A friction brake keeps a robot's tablet at its angle when power is off. This part turns with the tablet, and presses a lining ring, 14 x 20 x 2 mm, against the head's fixed face. Taking that face as zero and measuring outward along the tilt axis: a thrust bearing, 6 x 14 x 5 mm, pushes inward with 280 N at 8 mm. A fixed 6 mm pin runs through the middle, with a plain bush 8 mm outside and 6 mm long. The tablet's hub surrounds the part from 4 to 20 mm; its hole is a 14 mm square with 1.5 mm corners, combined with a 15 mm round bore. The hub must pass on 1.1 N m without taking any of the spring force, even as the lining wears. It works indoors, and 200 are made each year.

The part must turn with the hub yet be free to slide in it. I turn it from stainless 303 and mill a 13.96 mm square on it, which leaves 0.04 mm of play in the hub's 14 mm hole. Corners of 2 mm stay clear of the hub's 1.5 mm ones.

The round bore leaves each side of the square only short lands near the corners, at a lever of about 3.85 mm. Four of them share 1.1 N m with 71 N each, or about 10 MPa on 2.3 x 3 mm.

A flange 20 mm across and 1.2 mm thick backs the lining. A 13.8 mm boss centres the ring and stops 0.6 mm short of the fixed face, so the lining can wear that far before metal touches metal.

The outer end is flat at 8 mm for the thrust bearing. An 8 mm seat behind it takes the bush, and the remaining 7 mm bore clears the pin.

The model, in build123d:

```python
"""Brake sleeve. It carries the lining and the bush, and the disc springs press on its end through the thrust bearing.
Its greased square turns with the idler hub and slides in it, so that it follows the lining's wear.
Z runs outward along the tilt axis from the middle of the head; the head's fixed face lies at Z = 21."""

from build123d import *

BREAK = 0.5
IDLER_D = 6
IDLER_BUSH, BUSH_Y, BUSH_LEAD = (IDLER_D, 8, 6), 22.6, 0.3  # wrapped bush ISO 3547
THRUST_Y = 29
WASHER_BOSS, WASHER_SEAT, IDLER_WAY = (13.8, 21.6), (20, 23), 7  # diameter and start of the brake sleeve's two steps
BRAKE_FLANGE_T, BRAKE_CORNER, BRAKE_PLAY = 1.2, 2, 0.04  # the brake sleeve's flange, and the corners and play of its square
IDLER_SQUARE = 14
ON = (Align.CENTER, Align.CENTER, Align.MIN)
BRAKE_SQUARE, BRAKE_SHOULDER = IDLER_SQUARE - BRAKE_PLAY, WASHER_SEAT[1] + BRAKE_FLANGE_T

with BuildPart() as p:
    for d, start in (WASHER_BOSS, WASHER_SEAT):
        with Locations((0, 0, start)):
            Cylinder(d / 2, BRAKE_SHOULDER - start, align=ON)
    with BuildSketch(Plane.XY.offset(BRAKE_SHOULDER)):
        RectangleRounded(BRAKE_SQUARE, BRAKE_SQUARE, BRAKE_CORNER)
    extrude(amount=THRUST_Y - BRAKE_SHOULDER)
    chamfer(p.faces().sort_by(Axis.Z)[-1].edges(), BREAK)
    with Locations((0, 0, THRUST_Y)):
        Hole(IDLER_WAY / 2)
        CounterSinkHole(IDLER_BUSH[1] / 2, IDLER_BUSH[1] / 2 + BUSH_LEAD, THRUST_Y - BUSH_Y, 90)

result = p.part
```
